- Cushions and grips a battery strapped under a small quadcopter. One pad lies each side of the strap.
- Datum: centre of the craft's flat underside. The pads are centred at x = ±17.5, y = 0, and are glued to the underside.
- The battery is 38 mm wide across y and weighs up to 230 g.
- The strap is 15 mm wide, centred on x = 0, and lies 1.2 mm thick against the underside. The battery should rest on the pads, not on the strap.
- Flush screw heads, 6.72 mm across, lie at (±15.25, ±15.25) and may be covered. Those at (±24, ±24) must stay free.
- Load: the strap, pulled tight enough to hold 23 N, presses the battery on the pads.
- Outdoors, dry, with sun and dust.
- 4,000 a year.

A plain rectangle of EPDM does this. The rubber grips, stands sunlight and is die-cut from sheet in one stroke.

It is 2 mm thick, so the battery sits 0.8 mm clear of the strap. At 38 mm wide it supports the battery over its full width and still ends 1.6 mm short of the outer screw heads.

At 17 mm long its inner edge lies at x = 9, which leaves 1.5 mm beside the strap. The two pads share 1,292 mm², so 23 N presses at only 0.018 MPa.

The corners have a 2 mm radius, so they don't lift as easily as sharp ones. The pad covers the two screw heads beneath it and must be peeled off to reach them.

CAD program (build123d, mm):

```python
"""Battery pad, drawn about its own centre. On the craft one lies at x = 17.5 and one at x = -17.5, either face up."""

from build123d import *

PAD_L = 17
PAD_W = 38
PAD_T = 2
PAD_R = 2

with BuildPart() as p:
    with BuildSketch():
        RectangleRounded(PAD_L, PAD_W, PAD_R)
    extrude(amount=PAD_T)

result = p.part
```
